The vertical slide of a dispensing head hangs on two ball blocks and carries the tool below its cover; from the head's middle (x), the midpoint between the blocks (y up) and their faces (z forward), the blocks, 32 x 58.8 mm, centre on x = 23, y = ±30 with M3 threads 25 mm square, on a rail whose face lies at z = -6. A belt clamp meets it at z = 5 with M3 threads at x = -13, y = -45 and -31 and, midway between them, a 3 mm dowel that stands out 3 mm, a home switch's flag is held at z = 5 by M3 screws at x = -4.5, y = -12 and -4, a spring's M4 post sits at x = -33, y = -84, the tool is screwed on from below at y = -209 by M5 screws at x = 0 and ±20, z = 10, and 20 mm buffers, centred on x = 23 and lying from z = -7 to 1.5, wait with their near sides at y = ±70 at the stroke's ends, with screw heads up to z = 4.3. The cover leaves x = ±40.5 and z = 33.5; 49 N hangs at z = 67, and 300 are made yearly.

Buffer screws and belt parts reach up to 5 mm in front of the blocks' faces, so the slide is a flat plate at z = 5 to 15 with a pad that fills the 5 mm down to the blocks.

The tool's 49 N acts 57 mm ahead of the plate's middle: 2.8 N m. Over the 150 mm below the lower block, a neck 60 mm wide and 10 mm thick bends back by about 0.09 mm, a constant offset. At 6 mm it would be 0.4 mm.

The pad is 137 mm long and ends in two lugs, 8 mm thick, that reach back to z = -5. They meet the buffers 1.5 mm beyond each end of the stroke, and stand 1 mm clear of the blocks' end caps, which never take the knock. Above its shoulders the plate is 79 mm wide, 1 mm clear of the cover on each side.

It is milled from 6061 flat bar, pad first. The M5 threads run 13 mm up into the foot.

CAD program (build123d, mm):

```python
"""Slide. Comes out of the bottom of the Z cover. The brief's y = 0 and z = 0 are y = 528 and z = 15 here."""

import math
from collections import namedtuple
from build123d import *

SEAT = 1
CARRIED_Z = 20
CLAMP_SCREW = (7, 2)
FLAG_SCREW = (4, -6.5)
Guide = namedtuple("Guide", "width height pitch block_w block_l top under holes thread")
MGN15 = Guide(15, 10, 40, 32, 58.8, 16, 4, 25, 4)  # MGN15H
Z_BELT_X = -11
Z_CLAMP = 490
Z_SENSOR = 520
Z_RAIL_X = 23
Z_BLOCKS = 528
Z_BLOCK = 30
SLIDE_T, SLIDE_HALF, SLIDE_NECK, SLIDE_TOP, SLIDE_SHOULDER = 10, 38.5, 30, 600, (420, 432)
PAD_L, PAD_GAP, LUG_Z = 137, 121, 10  # the slide's pad ends in two lugs, which stand before the blocks' end caps
SPRING_X = -33
SPRING_POSTS = (444, 612)
TOOL_Y = (311, 321)
TOOL_GROOVE = 2
UP = (0, 0, 1)
DOWN = (0, 0, -1)
RIGHT = (1, 0, 0)
AFT = (0, 1, 0)
ADD, CUT = Mode.ADD, Mode.SUBTRACT
PITCH = {3: 0.5, 4: 0.7, 5: 0.8, 6: 1, 8: 1.25}
CLEARANCE = {3: 3.4, 4: 4.5, 5: 5.5, 6: 6.6, 8: 9}
COUNTERBORE = {3: 6, 4: 8, 5: 10, 6: 11}
POINT = math.tan(math.radians(31))  # of a 118 degree drill
Holes = namedtuple("Holes", "kind points way d depth through mouth sunk pitch plain", defaults=(False, 0, 0, 0, 0))


def pm(size):
    return (-size, size)


def about(middle, size):
    return (middle - size / 2, middle + size / 2)


def grid(xs, ys, zs):
    many = lambda v: v if isinstance(v, (tuple, list)) else [v]
    return [(x, y, z) for x in many(xs) for y in many(ys) for z in many(zs)]


def tapped(points, way, size, depth, through=False, pitch=None, plain=0):
    """plain: how much of a through hole's far end has no thread."""
    return Holes("tap", points, way, size, depth, through, pitch=pitch or PITCH[size], plain=plain)


def cleared(points, way, size, depth, sunk=0):
    """Clearance holes for screws, counterbored if sunk."""
    return Holes("drill", points, way, CLEARANCE[size], depth, True, COUNTERBORE[size] if sunk else 0, sunk)


def reamed(points, way, d, depth, through=False):
    """H7, with a lead-in of 0.3."""
    return Holes("ream", points, way, d, depth, through, d + 0.6)


def pilot(holes):
    """The first drill of these holes: its diameter, and how deep that diameter goes."""
    if holes.kind == "tap":
        return round(holes.d - holes.pitch + 0.01, 1), holes.depth + (0 if holes.through else 1.6 * holes.pitch)
    if holes.kind == "ream":
        return round(holes.d - 0.2, 1), holes.depth + (0 if holes.through else 0.52)
    return holes.d, holes.depth


def drill(table):
    """Cuts a piece's table of holes."""
    for holes in table.values():
        r, (first, deep) = holes.d / 2, pilot(holes)
        mouth = [(r, 0)]
        if holes.mouth:
            mouth = [(holes.mouth / 2, 0), *([(holes.mouth / 2, holes.sunk), (r, holes.sunk)] if holes.sunk else [(r, holes.mouth / 2 - r)])]
        if holes.through or holes.kind in ("flat", "bore"):
            end = [(first / 2, holes.depth - holes.plain), (first / 2, holes.depth)] * bool(holes.plain) + [(0, holes.depth)]
        else:
            end = [(first / 2, holes.depth), (first / 2, deep)] * (deep > holes.depth) + [(0, deep + first / 2 * POINT)]
        with BuildSketch(Plane.XZ) as half:
            Polygon((0, 0), *mouth, (r, holes.depth - holes.plain), *end, align=None)
        tool = revolve(half.sketch, Axis.Z, mode=Mode.PRIVATE)
        with Locations(*[Plane(point, z_dir=holes.way) for point in holes.points]):
            add(tool, mode=CUT)


def outline(*corners):
    """A flat face from corners (u, v), rounded where a radius follows."""
    area = sum(a[0] * b[1] - a[1] * b[0] for a, b in zip(corners, corners[1:] + corners[:1]))
    with BuildSketch() as face:
        Polygon(*[c[:2] for c in corners[::1 if area > 0 else -1]], align=None)
        for u, v, r in (c for c in corners if len(c) == 3):
            fillet(face.vertices().sort_by_distance((u, v, 0))[0], r)
    return face.sketch


def oblong(u, v, r=0):
    return outline(*[(a, b, r) if r else (a, b) for a, b in ((u[0], v[0]), (u[1], v[0]), (u[1], v[1]), (u[0], v[1]))])


def mirrored(*half):
    """Corners of the right half, and those of the left half after them."""
    return (*half, *[(-u, *rest) for u, *rest in reversed(half)])


def prism(face, axis, limits, mode=ADD):
    """Extrudes a face drawn in (y, z), (x, z) or (x, y) along X, Y or Z."""
    plane, way = {"X": (Plane.YZ, RIGHT), "Y": (Plane.XZ, AFT), "Z": (Plane.XY, UP)}[axis]
    extrude(Pos(Vector(way) * limits[0]) * (plane * face), limits[1] - limits[0], dir=way, mode=mode)


def block_holes(guide, middle, apart):
    """Places of the screws along a pair of blocks."""
    return [middle + a + b for a in pm(apart) for b in pm(guide.holes / 2)]


def clamp_dowel(x, y, z):
    """The hole in a moving plate that finds the belt clamp's dowel."""
    return reamed(grid(x, y, z), UP, 3, 3.5)


SLIDE_Z, SLIDE_FOOT = (CARRIED_Z, CARRIED_Z + SLIDE_T), TOOL_Y[1] - TOOL_GROOVE
SLIDE_PAD = MGN15.top - SEAT
TOOL_SCREW_X = (-20, 0, 20)
SLIDE_HOLES = {
    "block": cleared(grid(about(Z_RAIL_X, MGN15.holes), block_holes(MGN15, Z_BLOCKS, Z_BLOCK), SLIDE_Z[1]), DOWN, 3, SLIDE_Z[1] - SLIDE_PAD, 6.5),
    "clamp": cleared(grid(Z_BELT_X - CLAMP_SCREW[1], about(Z_CLAMP, 2 * CLAMP_SCREW[0]), SLIDE_Z[1]), DOWN, 3, SLIDE_T, 5.2),
    "clamp dowel": clamp_dowel(Z_BELT_X - CLAMP_SCREW[1], Z_CLAMP, CARRIED_Z),
    "flag": tapped(grid(Z_BELT_X - FLAG_SCREW[1], about(Z_SENSOR, 2 * FLAG_SCREW[0]), CARRIED_Z), UP, 3, 6.5),
    "post": tapped(grid(SPRING_X, SPRING_POSTS[0], CARRIED_Z), UP, 4, SLIDE_T, True),
    "tool": tapped(grid(TOOL_SCREW_X, SLIDE_FOOT, sum(SLIDE_Z) / 2), AFT, 5, 13),
}
PAD_X = (Z_RAIL_X - MGN15.block_w / 2, SLIDE_HALF + 1)
BLOCK_SEAT = oblong((PAD_X[0] - 10, PAD_X[1] + 10), about(Z_BLOCKS, PAD_GAP), 7)  # between the lugs

with BuildPart() as slide:
    edge = PAD_X[1]
    face = outline(*mirrored((SLIDE_NECK, SLIDE_FOOT), (SLIDE_NECK, SLIDE_SHOULDER[0], 8), (edge, SLIDE_SHOULDER[1], 8), (edge, SLIDE_TOP, 3)))
    prism(face, "Z", SLIDE_Z)
    prism(oblong(PAD_X, about(Z_BLOCKS, PAD_L)), "Z", (LUG_Z, CARRIED_Z))
    prism(BLOCK_SEAT, "Z", (LUG_Z, SLIDE_PAD), CUT)
    drill(SLIDE_HOLES)

result = slide.part
```
